In a small spot welding gun an air cylinder swings one electrode arm against a fixed one. This lever joins cylinder, pivot and arm. Origin: the pivot's axis; x toward the arm, z up.

- Pivot: a steel hub 38.1 mm outside becomes one with the lever.
- Cylinder: a 16 mm pin at x = 10, z = 106, in a fork 19.65 mm wide whose slot ends 30 mm behind the pin. Push 3.0 kN, stroke 20 mm.
- Arm: its holder is bolted to a steel pad 76 mm wide, which becomes one with the lever. The pad's back lies at x = 36, from z = −12 to 84.
- The electrode returns 1.6 kN at 196 mm below the pivot, 80 mm to one side, so the hub also takes a twist of 130 Nm.
- A transformer stands at x = −37, from z = −8 to 58. The lever must clear it through the whole stroke.
- A live M10 screw head, 16 mm across, stands in the lever's plane below the pad, from x = 34 to 44 and z = −42 to −26. It is fixed to the holder and moves with the lever, which must not touch it.
- Nothing may rise above z = 150.

One per gun, 200 a year, several million strokes in its life.

Fork, pivot and pad lie in one plane, so the lever is a flat plate of S355, laser cut. At 19.05 mm it fills the 19.65 mm fork with 0.3 mm to spare each side. Hub and pad are welded on.

The edge at x = 36 is straight from top to bottom, so the pad has full contact for its weld. Its lower corner is rounded to 10 mm and so clears the live screw head by 2 mm; a square corner would touch it. The other edge is stepped. Beside the pivot it reaches x = −27, which leaves about 8 mm of steel round the 38.3 mm hub hole. Higher up it stands back to about −13 and −10, because there the lever swings toward the transformer. At full stroke at least 5 mm remain.

Just above the pivot the lever narrows to 49 mm. It carries 3.0 kN × 68 mm = 204 Nm, about 27 MPa, low enough for millions of strokes.

The pin's hole is bored to 16.05 mm after cutting, since a laser edge would wear. About 12 mm of steel surround it.

The part in build123d (millimetres):

```python
"""Small gun lever, drawn flat: x toward the arm, y up (the brief's z), the pivot's axis at x = 85, y = -178."""

import math
from collections import namedtuple
from build123d import *

STOCK = 4
LEAD_IN = 0.8
PIPE = 9.73  # ISO 228 G1/8
PITCH = {3: 0.5, 4: 0.7, 5: 0.8, 6: 1, 8: 1.25, PIPE: 0.907, 10: 1.5, 12: 1.75, 16: 2, 20: 2.5, 24: 3, 30: 3.5}
Cut = namedtuple("Cut", "kind plane size depth at above cored through", defaults=(((0, 0),), 0, 0, False))
Round = namedtuple("Round", "outside bore", defaults=((),))
Gun = namedtuple("Gun", "side windows lever pivot eye lever_top rise screws gland chambers stroke")
CENTRE = ((0, 0),)


def grid(us, vs):
    return [(u, v) for u in us for v in vs]


def spots(plane, points=CENTRE, *frames):
    """The places of points on a plane, in each of the frames."""
    return [frame * plane.location * Pos(u, v) for frame in frames or [Location()] for u, v in points]


def corners(points):
    """The corner circles of an anticlockwise polygon of (u, v, radius)."""
    circles = []
    for k, (u, v, radius) in enumerate(points):
        here = Vector(u, v)
        back, on = ((Vector(*p[:2]) - here).normalized() for p in (points[k - 1], points[(k + 1) % len(points)]))
        centre = here + (back + on).normalized() * radius / math.sin(math.radians(back.get_angle(on) / 2))
        circles.append((centre.X, centre.Y, math.copysign(radius, on.cross(back).Z)))
    return circles


def seat(plane, d, depth, at=CENTRE, cored=0, through=False):
    """An H7 bore with a lead-in."""
    return Cut("seat", plane, d, depth, at, 0, cored, through)


def ream_drill(d):
    return d - (0.3 if d <= 13 else 0.5)


def oblong(us, vs, radius):
    """An anticlockwise rectangle with round corners."""
    return [(us[0], vs[0], radius), (us[1], vs[0], radius), (us[1], vs[1], radius), (us[0], vs[1], radius)]


SHEET_3 = 3.04
PLATE_19 = 19.05
GUN_HALF, GUN_BLOCK = 55, (57.15, 25.4)
GUN_ANVIL = (GUN_BLOCK[1] / 2 - 140, -272)
ANVIL_HIGH = 95.25
LEVER_BUSH = (20, 23, 21.5, 30, 1.5)  # ISO 3547, PTFE-lined and run dry: its bore once it is pressed in, outside, length, flange and wall
HUB_HALF = GUN_HALF - 0.2 - LEVER_BUSH[4]
LEVER_HUB = Round([(38.1, -HUB_HALF, HUB_HALF)])  # welded to both faces of the lever, it takes the slant arms' 130 Nm into two bushes 88 apart
HOLDER_X = 140 + SHEET_3
PAD_X, SEAT_Z = HOLDER_X - SHEET_3 - PLATE_19, (GUN_ANVIL[1] - ANVIL_HIGH / 2, GUN_ANVIL[1] + ANVIL_HIGH / 2)
LARGE_GUN = Gun(
    side=[(-228, 0, 6), (-228, -120, 20), (-200, -150, 20), (-200, -240, 16), (-148, -240, 6), (-148, -324, 8), (85, -290, 25), (85, 0, 6)],
    windows=[[(-162, -34, 10), (-162, -212, 4), (-74, -212, 6), (-74, -266, 10), (-14, -266, 10), (-14, -212, 6), (42, -212, 4), (42, -34, 10)]],
    lever=[(98, -56, 18), (95, -124, 30), (79, -226, 12), (22, -226, 22), (22, -284, 22), (PAD_X, SEAT_Z[0], 2), (PAD_X, SEAT_Z[1] + 2, 2), (140, SEAT_Z[1] + 2, 2), (140, -56, 18)],
    pivot=(50, -255), eye=(-205, -79), lever_top=(118, -79), rise=0, screws=grid((-176, 56), [-170]), gland=(-56, GUN_HALF + 22, -162), chambers=(60, 150), stroke=32)
SMALL_GUN = Gun(
    side=[(-148, 0, 6), (-148, -194, 8), (112, -206, 24), (112, -140, 20), (30, 0, 10)],
    windows=[oblong((-92, 25), (-112, -34), 10), oblong((-72, 12), (-178, -128), 8)],
    lever=[(75, -52, 16), (72, -140, 30), (58, -158, 14), (58, -205, 22), (PAD_X, -205, 10), (PAD_X, -52, 16)],
    pivot=(85, -178), eye=(-115, -72), lever_top=(95, -72), rise=130, screws=grid((-85, 30), [-152]), gland=(-53, GUN_HALF + 22, -152), chambers=(60,), stroke=20)
GUNS = (LARGE_GUN, SMALL_GUN)


def belt(circles, inset=0):
    """The outline that runs anticlockwise round circles (u, v, radius); a negative radius is a hollow."""
    wheels = [(Vector(u, v), math.copysign(max((r - inset) * math.copysign(1, r), 4), r) if inset else r, r) for u, v, r in circles]
    normals = []
    for (a, _, ra), (b, _, rb) in zip(wheels, wheels[1:] + wheels[:1]):
        normals.append((b - a).normalized().rotate(Axis.Z, -math.degrees(math.acos((ra - rb) / (b - a).length))))
    arcs = []
    for k, (centre, r, full) in enumerate(wheels):
        before, after = normals[k - 1], normals[k]
        sweep = math.degrees(math.atan2(before.cross(after).Z, before.dot(after))) % math.copysign(360, r)
        middle = before.rotate(Axis.Z, sweep / 2)
        if abs(full - inset - r) > 1e-6:
            centre += middle * (full - inset - r) / math.cos(math.radians(sweep / 2))
        arcs.append([centre + n * r for n in (before, middle, after)])
    with BuildSketch() as sketch:
        with BuildLine():
            for arc, following in zip(arcs, arcs[1:] + arcs[:1]):
                ThreePointArc(*arc)
                Line(arc[2], following[0])
        make_face()
    return sketch.sketch


def revolved(profile, plane=Plane.XY):
    """A solid about the plane's normal from (diameter, height) corners; a third number rounds a corner."""
    with BuildPart() as part:
        with BuildSketch(Plane.XZ) as section:
            Polygon(*[(p[0] / 2, p[1]) for p in profile], align=None)
            for d, z, radius in (p for p in profile if len(p) > 2):
                fillet(section.vertices().sort_by_distance((d / 2, z, 0))[0], radius)
        revolve(axis=Axis.Z)
    return plane.location * part.part


def cutter(cut):
    """The room that one machined feature takes out, below z = 0."""
    d, depth = cut.size, cut.depth
    if isinstance(d, tuple):
        with BuildPart() as part:
            with BuildSketch(Plane.XY.offset(-depth)):
                RectangleRounded(*d) if 2 * d[2] < min(d[:2]) else SlotOverall(max(d[:2]), min(d[:2]), rotation=90 * (d[1] > d[0]))
            extrude(amount=depth + cut.above)
        return part.part
    if cut.kind == "spigot":
        return revolved([(cut.cored - 2 * LEAD_IN, 0), (d, 0), (d, -depth), (cut.cored, -depth), (cut.cored, -LEAD_IN)])
    wall = [(d, cut.above), (d - depth / 10 * (cut.kind == "taper"), -depth), (0, -depth)]
    if cut.kind == "back":
        wall = [(d, -depth), (d, -depth - STOCK - 1), (0, -depth - STOCK - 1)]
    if cut.kind == "seat":
        wall = [(d + 2 * LEAD_IN, 0), (d, -LEAD_IN), *wall[1:]]
    if cut.kind == "tap" and not cut.through:
        core, bottom = d - PITCH[d], depth + 3 * PITCH[d]
        wall = [*wall[:2], (core, -depth), (core, -bottom), (0, -bottom - 0.3 * core)]
    if cut.kind == "drill" and not cut.through:
        wall = [wall[0], (d, -depth - 0.5), (0, -depth - 0.5 - 0.3 * d)]
    if cut.kind == "ream" and not cut.through:
        wall = [*wall[:2], (ream_drill(d), -depth), (ream_drill(d), -depth - 0.5), (0, -depth - 0.5 - 0.3 * ream_drill(d))]
    return revolved([(0, wall[0][1]), *wall])


def machine(cuts):
    """Takes faces, seats, pockets and holes out of the part being built."""
    for kinds in (("face", "back", "counterbore"), ("seat", "spigot", "pocket", "taper"), ("drill", "tap", "ream")):
        tools = [at * tool for cut in cuts if cut.kind in kinds for tool in [cutter(cut)] for at in spots(cut.plane, cut.at)]
        if tools:
            add(tools, mode=Mode.SUBTRACT, clean=False)


def stud(plane, d, height, points=CENTRE, mode=Mode.ADD):
    """Cylinders that stand on a plane, or hang under it if the height is negative."""
    with Locations(*spots(plane.offset(height / 2), points)):
        Cylinder(d / 2, abs(height), mode=mode)


def plate(points, thick):
    """A flat plate on z = 0 from an anticlockwise polygon of (x, y, radius)."""
    extrude(belt(corners(points)), thick, dir=(0, 0, 1))


LEVER_CUTS, SMALL_LEVER_CUTS = ([seat(Plane.XY.offset(PLATE_19), 16.05, PLATE_19, [gun.lever_top], through=True)] for gun in GUNS)
gun = SMALL_GUN
cuts = SMALL_LEVER_CUTS

with BuildPart() as part:
    plate(gun.lever, PLATE_19)
    stud(Plane.XY, LEVER_HUB.outside[0][0] + 0.2, PLATE_19, [gun.pivot], Mode.SUBTRACT)
    machine(cuts)

result = part.part
```
